The head block joins a pipe bender's ram unit to its frame. Positions are from the ram's axis and the block's rear face.

- Cylinder: 50 mm outside, passes through; the block must not turn on it.
- Behind: an 83 mm ring bears on the rear face.
- In front: a lock cap with a 70 mm shoulder and a 60 mm spigot that enters 10 mm. Its shoulder must stop 34 mm from the ring, since the cap also sets the ram's end stop.
- Lower frame plate: 8 mm thick, top face 39 mm below the axis, 80 mm wide; pulls forwards with 30 kN. It will be drilled to suit.
- Lid arms: two, 10 mm thick, inner faces 60 mm apart, eyes of 16 mm radius. They swing on a 14 mm pin, 43 mm above the axis and 17 mm forward, and pull with 33 kN. The pin must stay put.
- 2,000 a year.

Both frame pulls end in this block, so I mill it from solid C45 bar, 34 mm thick. The bore is 50.2 mm, with a 60.5 mm recess 10.5 mm deep for the cap's spigot.

The lower part is 80 mm wide like the plate. At 26 mm above the axis it steps in to a 59 mm neck between the arms. Their eyes reach down to 27 mm, so they clear the step by 1 mm.

Screws alone would let the lower plate slip into their clearance. Two 10 mm dowels, pressed in 13 mm each side of the centre, take the 30 kN: 15,000 / 78.5 = 191 MPa in shear. Four M8 screws only clamp.

The hinge bore is reamed. One M6 set screw from the rear holds the pin, and another in the flank stops the block turning on the cylinder. The finish is blackened.

The part in FreeCAD (millimetres):

```python
"""Head block."""

from math import radians, tan
import FreeCAD as App
import Part
from FreeCAD import Vector

PLATE_T = 8
LOWER_TOP = -39
BLOCK_T, BLOCK_W, BLOCK_TOP, BLOCK_STEP, NECK_W = 34, 80, 57, 26, 59
HINGE_X = -BLOCK_T / 2
HINGE_Z = 43
HINGE_D = 14
BLOCK_CHAMFER, SCREW_PITCH, SCREW_Y = 1, 16, 30
PLATE_SCREWS = [(HINGE_X + side * SCREW_PITCH / 2, y) for side in (-1, 1) for y in (-SCREW_Y, SCREW_Y)]
DOWEL_D, DOWEL_L, DOWEL_Y = 10, 18, 13  # two dowels take the lower plate's 30 kN, the screws only clamp
DOWELS = [(HINGE_X, y) for y in (-DOWEL_Y, DOWEL_Y)]
HINGE_SET_Y = 20
CAP_SPIGOT = 60
CAP_ENTERS = 10
FRONT_M = 50
BLOCK_BORE = FRONT_M + 0.2
DOWEL_SEAT = DOWEL_D - 0.03
CAP_POCKET = CAP_SPIGOT + 0.5
CAP_POCKET_L = CAP_ENTERS + 0.5
NX = Vector(-1, 0, 0)
PX = Vector(1, 0, 0)
PY = Vector(0, 1, 0)
PZ = Vector(0, 0, 1)
POINT = 1 / tan(radians(59))  # a drill's point, per mm of radius


class Bore:
    """A drilled hole. Depths count from `at`; tap is (size, pitch, depth)."""

    def __init__(self, at, along, d, depth, tap=None, ream=False):
        self.at = Vector(*at)
        self.along = along
        self.d = d
        self.depth = depth
        self.tap = tap
        self.ream = ream


BLOCK_SCREW_HOLES = [Bore((x, y, LOWER_TOP), PZ, 6.8, 17, (8, 1.25, 14.5)) for x, y in PLATE_SCREWS]
BLOCK_CROSS_HOLES = [
    *[Bore((x, y, LOWER_TOP), PZ, DOWEL_SEAT, DOWEL_L - PLATE_T + 0.5, ream=True) for x, y in DOWELS],
    Bore((HINGE_X, -NECK_W / 2, HINGE_Z), PY, HINGE_D, NECK_W + 2, ream=True),
    Bore((0, HINGE_SET_Y, HINGE_Z), NX, 5, 15, (6, 1, 13)),
    Bore((HINGE_X, -BLOCK_W / 2, 0), PY, 5, 19, (6, 1, 17))]


def drilled(bores):
    """What drills and taps take away."""
    cuts = []
    for b in bores:
        tool = Part.makeCylinder(b.d / 2, b.depth, b.at, b.along).fuse(
            Part.makeCone(b.d / 2, 0, POINT * b.d / 2, b.at + b.along * b.depth, b.along))
        if b.tap:
            size, _, deep = b.tap
            tool = tool.fuse(Part.makeCylinder(size / 2, deep, b.at, b.along))
        cuts.append(tool)
    return cuts


foot = Part.makeBox(BLOCK_T, BLOCK_W, BLOCK_STEP - LOWER_TOP, Vector(-BLOCK_T, -BLOCK_W / 2, LOWER_TOP))
neck = Part.makeBox(BLOCK_T, NECK_W, BLOCK_TOP - LOWER_TOP, Vector(-BLOCK_T, -NECK_W / 2, LOWER_TOP))
block = foot.fuse(neck).removeSplitter()

top_edges = [e for e in block.Edges if e.CenterOfMass.z > BLOCK_TOP - 0.01]
block = block.makeChamfer(BLOCK_CHAMFER, top_edges)
side_edges = [e for e in block.Edges
              if abs(e.CenterOfMass.y) > BLOCK_W / 2 - 0.01 and e.CenterOfMass.z > LOWER_TOP + 0.01]
block = block.makeChamfer(BLOCK_CHAMFER, side_edges)

back = Vector(-BLOCK_T, 0, 0)
block = block.cut(Part.makeCylinder(BLOCK_BORE / 2, BLOCK_T, back, PX))
block = block.cut(Part.makeCylinder(CAP_POCKET / 2, CAP_POCKET_L, back, PX))
for cutter in drilled(BLOCK_SCREW_HOLES + BLOCK_CROSS_HOLES):
    block = block.cut(cutter)

result = block.removeSplitter()
Part.show(result)
```
